A drone's outer wing slides into its inner wing on a thin tube, and one screw stops it sliding out. The tube wall is too thin to thread, so something inside it must take the screw.

- Tube: 30 mm outside, 1.5 mm wall, with a 6 mm hole centred 12 mm from its end.
- The screw is M4 x 20. Its head seats 17.5 mm from the tube's axis, on the larger tube outside.
- The part is fixed in the tube while the wing is fitted and the screw is in place, so the thread finds its own position.
- Pull along the tube: 40 N from the wing at 3 g, and up to 200 N in handling.
- The screw is undone every time the aircraft is packed.
- 200 a year.

The part is a threaded anchor that must last through many riggings. A solid slug of 6061 gives a long thread and glues to the aluminium tube; turning makes it in one short operation, with a cross hole tapped afterwards.

The diameter is 26.9 mm in a 27 mm bore, which leaves a thin glue line. The length is 24 mm, so the M4 thread at mid-length lines up with the tube's hole when the slug is flush with the tube's end. The glued area, less the chamfers and holes, is about 1,800 mm², so a 200 N pull makes only 0.11 MPa.

The thread runs right across the diameter. A 20 mm screw engages about 16 mm of it, four times its diameter, which spares an aluminium thread that is used often. Both ends have a 1 mm chamfer, so the slug enters the tube without scraping off the glue. Because the glue sets with the screw in place, the screw and the bore of the outer tube are waxed first and the glue is kept clear of the cross hole; otherwise it would lock the screw and could bond the two tubes together. Once the glue has set, the wax is cleaned off the screw and out of the thread, because the thread locker that keeps the screw from working loose does not hold on wax.

CAD program (CadQuery, mm):

```python
"""Joiner plug."""

import cadquery as cq

JOINER = (0, 7, 30, 1.5)
PLUG_L = 24
PLUG_D = JOINER[2] - 2 * JOINER[3] - 0.1

plug = cq.Workplane("XY").circle(PLUG_D / 2).extrude(PLUG_L).faces("<Z or >Z").edges().chamfer(1)
PLUG_TAP = cq.Workplane("YZ", origin=(0, 0, PLUG_L / 2)).circle(4 / 2).extrude(PLUG_D, both=True)

result = plug.cut(PLUG_TAP)
```
